A robot's tool flange is turned, endlessly and at up to 105 rpm, by a gear bolted behind it, which passes a peak of 32 N m and leaves a 50 mm way for the torch cable through its middle. Counting backward from the rear face of the flange's bearing, whose 70 mm inner ring the gear must clamp, a pinion with 14 teeth of module 1 and a profile shift of +0.3 lies at 1.5 to 14.5 mm, on a centre distance of 44 mm, and a 56 × 65 × 6 lip seal at 20 to 26; the flange has a 55 mm spigot that reaches 3 mm behind that face. Grease surrounds the teeth, and the yearly number is 2,000.

The centre distance asks for 88 teeth in all, so this gear has 74. The pinion's shift of +0.3, which keeps its few teeth from being undercut, is balanced here by -0.3, and the tips come to 75.4 mm.

The tooth force is 32 / 0.037 = 865 N. I use 16MnCr5, turned from tube, hobbed and case-hardened, which gives hard flanks and also a hard track for the seal. That track is a 56 mm hub behind the teeth, with a 3 mm wall round the 50 mm bore.

The front face bears on the bearing's inner ring and clamps it against the flange. A 55 mm recess, 3.5 deep, takes the spigot, and the flanks are ground true to it. Six M3 threads on 63 mm hold the gear; at 3.5 kN each, friction on the bearing's ring, at about 36 mm radius, carries 6 × 3.5 × 0.15 × 36 ≈ 113 N m. They are plugged during hardening and stay soft.

CAD program (CadQuery, mm):

```python
"""A6 ring gear. Its threads are plugged for the case hardening, and stay soft.
Z points forward, to the flange; the rear face of the flange's bearing lies at z = 56."""

import math
import cadquery as cq

PITCH = 0.5  # M3, ISO 261
TORCH_BORE = 50
HEAD_BACK = 27
FLANGE_PCD = 63
RING_SPIGOT = 55
RING_HUB = 56
RING_TEETH = 74
SPUR_MODULE = 1
SPUR_SHIFT = 0.3
RING_LOW = 42
RING_HIGH = 54
ROLLER_AT = 56
POINT = math.tan(math.radians(20)) / 2  # height of a 140 degree drill point, in diameters
A6_BACKLASH = 0.015
PRESSURE = math.radians(20)


def polar(r, angle):
    return r * math.cos(math.radians(angle)), r * math.sin(math.radians(angle))


def turned(profile):
    """A profile of (radius, height) revolved about Z."""
    return cq.Workplane("XZ").polyline(profile).close().revolve(360, (0, 0, 0), (0, 1, 0))


def tapped(m, depth):
    """What a tapped hole takes away, about its own origin."""
    d, deep = m - PITCH, depth + 3 * PITCH
    return turned([(0, -deep - POINT * d), (d / 2, -deep), (d / 2, -depth), (m / 2, -depth), (m / 2, 1), (0, 1)])


def gap_flank(module, teeth, shift, low, high, backlash):
    """Radius and half angle of an involute tooth gap, from root to tip."""
    base = module * teeth / 2 * math.cos(PRESSURE)
    involute = lambda angle: math.tan(angle) - angle
    half = (math.pi / 2 + backlash - 2 * shift * math.tan(PRESSURE)) / teeth - involute(PRESSURE)
    return [(r, math.degrees(half + involute(math.acos(base / r)))) for r in (low + (high - low) * (k / 4) ** 1.5 for k in range(5))]


def tooth_gap(module, teeth, shift, backlash, low, high, dedendum=1.25):
    root, over = module * (teeth / 2 + shift - dedendum), module * (teeth / 2 + shift + 1.1)
    flank = gap_flank(module, teeth, shift, root, over, backlash)
    left = [polar(r, a) for r, a in flank]
    right = [polar(r, -a) for r, a in flank[::-1]]
    return (
        cq.Workplane("XY", origin=(0, 0, low))
        .moveTo(*left[0])
        .spline(left[1:], includeCurrent=True)
        .lineTo(over + module / 2, 0)
        .lineTo(*right[0])
        .spline(right[1:], includeCurrent=True)
        .close()
        .extrude(high - low)
    )


RING_TIP = SPUR_MODULE * (RING_TEETH / 2 + 1 - SPUR_SHIFT)
RING_GEAR = [
    (TORCH_BORE / 2, HEAD_BACK + 2),
    (TORCH_BORE / 2 + 1, HEAD_BACK + 1),
    (RING_HUB / 2 - 0.5, HEAD_BACK + 1),
    (RING_HUB / 2, HEAD_BACK + 2),
    (RING_HUB / 2, RING_LOW),
    (RING_TIP, RING_LOW),
    (RING_TIP, RING_HIGH),
    (37.2, ROLLER_AT),
    (RING_SPIGOT / 2 + 0.5, ROLLER_AT),
    (RING_SPIGOT / 2, ROLLER_AT - 0.5),
    (RING_SPIGOT / 2, ROLLER_AT - 3.5),
    (TORCH_BORE / 2, ROLLER_AT - 3.5),
]

# flange screws
screw = tapped(3, 8).val()
screws = (
    cq.Workplane("XY", origin=(0, 0, ROLLER_AT))
    .polarArray(FLANGE_PCD / 2, 30, 360, 6)
    .eachpoint(lambda loc: screw.moved(loc))
)

# Spur teeth; a tooth lies on +X.
gap = tooth_gap(SPUR_MODULE, RING_TEETH, -SPUR_SHIFT, A6_BACKLASH, RING_LOW - 1, ROLLER_AT + 1).val()
gaps = cq.Workplane("XY").newObject(
    [gap.rotate((0, 0, 0), (0, 0, 1), 360 * (k + 0.5) / RING_TEETH) for k in range(RING_TEETH)]
)

result = turned(RING_GEAR).cut(screws).cut(gaps)
```
